This part hangs a customer's push flap on a 4 mm pin between two cheeks 293 mm apart, and the same part must suit two flaps, which reach 66 and 183 mm below the pin; 400 a year, wiped down often. Measured from the pin with the flap hanging, the back of the flap plate lies 10 mm in front, a torsion spring round the pin pushes the flap shut through a leg 25 mm long, and at full swing the 7 mm heads of two stop screws, one at each cheek, stand 9.5 mm behind and 22 mm below in the flap's own frame. A customer may press the taller flap against its stops with 50 N at the lower edge.

A shallow channel meets all of it: a web to weld to the flap, and two ears for the pin. I cut and fold it from 1.5 mm stainless steel, and powder coat it with the flap once they are welded, with the pin's holes plugged.

It is 292 mm long, which leaves 0.5 mm at each cheek. The web runs to 32 mm below the pin, so the spring's leg bears on it and the shorter flap still covers it. The ears end 6 mm behind the pin, just where the stop heads begin, so their back edges are the stops and no bracket is needed.

Pressed hard, each stop takes 50 x 183 / 22 / 2 = 208 N. The pin then loads each ear with 183 N, or 30 MPa on 4 x 1.5 mm. The holes are 4.25 mm.

The model, in build123d:

```python
"""Flap carrier."""

import math
from build123d import *

CUT = Mode.SUBTRACT
WAY = {"+x": (1, 0, 0), "-x": (-1, 0, 0), "+y": (0, 1, 0), "-y": (0, -1, 0), "+z": (0, 0, 1), "-z": (0, 0, -1)}


def about(middle, size):
    return (middle - size / 2, middle + size / 2)


def onward(start, size):
    return (min(start, start + size), max(start, start + size))


def inset(span, by):
    return (span[0] + by, span[1] - by)


def middle(span):
    return (span[0] + span[1]) / 2


def length(span):
    return span[1] - span[0]


def across(axis, level):
    """The sketch plane square to an axis; its coordinates are the two other axes in the order x, y, z."""
    return {"x": Plane.YZ.offset(level), "y": Plane.XZ.offset(-level), "z": Plane.XY.offset(level)}[axis]


DOOR_T = 1.5
FLAP_T = 1.5
FLAP_PIN_Y = 13
FLAP_PIN_D = 4
CHEEKS_X, CHEEK_T, EAR_BACK, EAR_Z = (966.5, 1262.5), 1.5, 6, (-32, 4.5)


def patterned(sketch, axis, span, centres, mode):
    """Extrudes one sketch along an axis at each of the centres; the cutters of a field of holes run out a little."""
    if mode == CUT and len(centres) > 8:
        span = inset(span, -0.1)
    plane = across(axis, span[0])
    one = Solid.extrude(plane * sketch.face(), Vector(WAY["+" + axis]) * length(span))
    add([one.moved(Location(plane.x_dir * u + plane.y_dir * v)) for u, v in centres], mode=mode)


def rounds(axis, span, centres, d, mode=Mode.ADD):
    with BuildSketch() as s:
        Circle(d / 2)
    patterned(s.sketch, axis, span, centres, mode)


def bores(axis, span, centres, d):
    rounds(axis, span, centres, d, CUT)


def folded(t, *walls, r=None):
    """Sheet of thickness t with square bends of inside radius r, or t if none is given.

    A wall is (x, y, z): two spans, and one number, where its thickness begins. Each wall is bent from the first
    earlier one whose edge it shares; where that one runs on past the bend, the corner gets its relief.
    A wall that shares no edge only widens one in its own plane.
    """
    outer = (r or t) + t
    thin = [next(k for k in range(3) if not isinstance(wall[k], tuple)) for wall in walls]
    slabs = [[onward(v, t) if k == n else v for k, v in enumerate(wall)] for wall, n in zip(walls, thin)]
    solid = lambda s: Solid.make_box(*map(length, s), Plane([v[0] for v in s]))
    flats, bends = [solid(s) for s in slabs], []
    for j in range(1, len(walls)):
        shared = lambda i: [(max(p[0], q[0]), min(p[1], q[1])) for p, q in zip(slabs[i], slabs[j])]
        i = next((i for i in range(j) if thin[i] != thin[j] and all(length(s) > t - 1e-6 for s in shared(i))), None)
        if i is None:
            continue
        corner, a, b = shared(i), thin[i], thin[j]
        c = 3 - a - b
        way = {a: math.copysign(1, middle(slabs[j][a]) - middle(corner[a])), b: math.copysign(1, middle(slabs[i][b]) - middle(corner[b]))}
        edge = {k: corner[k][way[k] < 0] for k in (a, b)}
        zone = lambda run, deep: solid([run if k == c else onward(edge[k], way[k] * deep) for k in range(3)])
        for n in (i, j):
            flats[n] = flats[n].cut(zone(corner[c], outer))
            for end, out in ((0, -1), (1, 1)):
                left = out * (slabs[n][c][end] - corner[c][end])
                if left > 1e-6:
                    wide, deep = (left, outer) if left < 2 * outer + 2 else (max(t, 1) + 0.5, outer + t / 2)
                    flats[n] = flats[n].cut(zone(onward(corner[c][end], out * wide), deep))
        axis = Plane([corner[c][0] if k == c else edge[k] + way[k] * outer for k in range(3)], z_dir=WAY["+" + "xyz"[c]])
        tube = Solid.make_cylinder(outer, length(corner[c]), axis).cut(Solid.make_cylinder(r or t, length(corner[c]), axis))
        bends += tube.intersect(zone(corner[c], outer)).solids()
    add([s for flat in flats for s in flat.solids()] + bends)


def pan(t, x, y, z, floor, *sides, r=None):
    """An open box of that outside size: the floor ("-z" is the low face in z) and the sides bent up from it."""
    size, outer = dict(x=x, y=y, z=z), (r or t) + t
    level = lambda face: size[face[1]][0] if face[0] == "-" else size[face[1]][1] - t
    run = lambda k: (size[k][0] + outer * ("-" + k in sides), size[k][1] - outer * ("+" + k in sides))
    folded(t, tuple(level(floor) if k == floor[1] else size[k] for k in "xyz"),
           *[tuple(level(side) if k == side[1] else size[k] if k == floor[1] else run(k) for k in "xyz") for side in sides], r=r)


x = about(0, length(CHEEKS_X) - 2 * CHEEK_T - 1)
with BuildPart() as p:
    pan(CHEEK_T, x, (DOOR_T + FLAP_T - FLAP_PIN_Y, EAR_BACK), EAR_Z, "-y", "-x", "+x")
    bores("x", x, [(0, 0)], FLAP_PIN_D + 0.25)

result = p.part
```
